- Hides the roller plates on either side of a carrier in which an X-ray C rolls.
- Datum: the C's centre and mid-plane. The carrier's cheek is a face 152 mm off the mid-plane, from 964 mm radius outward, over ±38°.
- End pieces continue the carrier from there to ±40.5°. They reach 153.5 mm off the mid-plane.
- Roller plates on it reach 172 mm, and their studs 188.5 mm. M6 holes lie in the plates at 1,060 mm radius, ±27°.
- A drive housing begins at 1,132 mm radius.
- On one side a flexible cable hose crosses in front of one of the two roller plates, from 239 mm off the mid-plane outward.
- A housing on the moving C passes inside. Its surface runs from 958 mm radius at 126 mm off the mid-plane to 835 mm at 300 mm.
- Close to the patient: drapes, fluids, disinfectant.
- The rollers must stay accessible for adjustment.
- 300 a year, for both sides.

Studs that end at 188.5 mm set the depth: the cover's inner face lies at 190 mm and its outside at 193 mm. Against the roller plates that leaves 18 mm for two panel clips, whose bases are bonded to the cover. It pulls off whenever the rollers need setting. Its rim is past the studs after 34.5 mm. The hose lies 46 mm outside the cover, so on that side the C is first turned to mid travel, which takes its housing out of the way, and the cover then slides out under the hose, toward the C's centre. That leaves 50 mm between studs and hose for spanner and key.

It is a shallow pan of 3 mm ABS, thermoformed and trimmed at the rim. The shape is symmetrical about its middle, so one tool serves both sides.

In side view it is a ring segment from 946 to 1,130 mm radius over ±40.5°, past both ends of the cheek and flush with the end pieces, which the rim clears by 0.5 mm. The outer edge stays 2 mm from the drive housing. At the rim, 154 mm off the mid-plane, the passing housing reaches 938 mm radius, which leaves 8 mm along the radius, and 6 mm square to the housing's slope. Walls lean 3° for release. The outer edge is rounded at 16 mm and the corners at 20 mm, so drapes slide off.

The part in build123d (millimetres):

```python
"""Carrier cover."""

from functools import cache
from build123d import *

WALL = 3
DRAFT = 1.5
CARRIER_ANGLE, CARRIER_IN, CARRIER_R, CARRIER_HALF, CARRIER_RIM = 40.5, 946, 1130, 193, 154
SIDE = Plane.XZ  # side view; its normal points to the near side
CUT = Mode.SUBTRACT


def sector(r0, r1, angle):
    """A ring from -angle to +angle."""
    with BuildSketch() as ring:
        with BuildLine():
            inner, outer = (CenterArc((0, 0), r, -angle, 2 * angle) for r in (r0, r1))
            Line(inner @ 0, outer @ 0)
            Line(inner @ 1, outer @ 1)
        make_face()
    return ring.sketch


def pan(sketch, plane, depth, edge, wall=0, draft=DRAFT):
    """A drafted body that stands on the plane, its far edge rounded; with wall, the room inside it."""
    with BuildPart() as body:
        with BuildSketch(plane):
            add(sketch)
            if wall:
                offset(amount=-wall)
        extrude(amount=depth - wall, taper=draft)
        fillet(body.faces().sort_by(Axis(plane.origin, plane.z_dir))[-1].edges(), edge - wall)
    return body.part


def shell(body):
    """Adds a formed cover: the body, less its room."""
    add(body(0))
    add(body(WALL), mode=CUT)


@cache
def carrier_body(wall=0):
    with BuildSketch() as side:
        add(sector(CARRIER_IN, CARRIER_R, CARRIER_ANGLE))
        fillet(side.vertices(), 20)
    return pan(side.sketch, SIDE.offset(CARRIER_RIM), CARRIER_HALF - CARRIER_RIM, 16, wall, 3)


@cache
def make_carrier_cover():
    with BuildPart() as cover:
        shell(carrier_body)
    return cover.part


result = make_carrier_cover()
```
